Background: a cleaning robot hangs on one rope. Between the load cell on its frame and the lifting eye stands a post, which this brief covers.

Datum: the load cell's top face, on the rope's axis.
- Below: the load cell, 32 mm across, with an M12 thread 22 mm deep.
- Above: a DIN 580 M12 eye bolt with 20.5 mm of thread. It clamps a 3 mm cable arm on to the post.
- Beside it, 36 to 60 mm from the axis, a cable plug rises 67 mm above the datum. The arm must pass over it when it is turned into line.
- Load: the whole robot, 50 kg, with jerks of three times its weight, so 1,500 N in line.
- It must be possible to tighten and hold it with simple tools on a roof.
- Rain and cleaning water all year. 40 a year.

Everything here lies on one axis, so the post is turned from 304 bar, which stands the wet without a coating. The body is 25 mm across, a broad shoulder on the load cell's face.

It is 77 mm long, which lifts the arm 10 mm over the plug. Below is an M12 stud of 18 mm, short enough not to bottom in the 22 mm thread. Above is an M12 thread 22 mm deep; the eye bolt uses 17.5 of it once the arm is in between.

The weakest section is the relief under the shoulder, 9.4 mm across and 4 mm long, which lets the shoulder seat fully. 1,500 N on 69 mm² is 22 MPa, far below yield. A 6.5 mm cross hole a third of the way up takes a plain bar for tightening. It lies well below the end of the upper thread's drilling.

The whole robot hangs on the stud, and in a dry thread nothing would keep it from working loose in the load cell as the robot shakes and the rope twists. So the stud goes in with thread lock, as the eye bolt does: a medium-strength grade that cures on stainless steel, on threads free of grease. Hand tools can still undo it.

The model, in CadQuery:

```python
"""Hanger post."""

import cadquery as cq

PITCH = 1.75  # M12
HANGER_DIA = 25
HANGER_L = 77
HANGER_STUD = 18  # goes into the load cell with thread lock
HANGER_NECK, HANGER_RELIEF, TOMMY_HOLE = 9.4, 4, 6.5

r, neck = HANGER_DIA / 2, HANGER_NECK / 2

# A half section (radius, z) to revolve.
post = (
    cq.Workplane("XZ")
    .polyline([
        (0, -HANGER_STUD), (4.8, -HANGER_STUD), (6, 1.2 - HANGER_STUD), (6, -HANGER_RELIEF),
        (neck, -HANGER_RELIEF), (neck, 0), (r - 0.5, 0), (r, 0.5),
        (r, HANGER_L - 0.5), (r - 0.5, HANGER_L), (0, HANGER_L),
    ])
    .close()
    .revolve(360, (0, 0, 0), (0, 1, 0))
)

# Blind thread in the top, with the tap drill's run-on.
post = (
    post.faces(">Z")
    .workplane(origin=(0, 0, HANGER_L))
    .cboreHole(10.2, 12, 22, depth=22 + 3 * PITCH)
)

tommy_hole = (
    cq.Workplane("YZ", origin=(0, 0, HANGER_L / 3))
    .circle(TOMMY_HOLE / 2)
    .extrude(HANGER_DIA, both=True)
)
post = post.cut(tommy_hole)

result = post
```
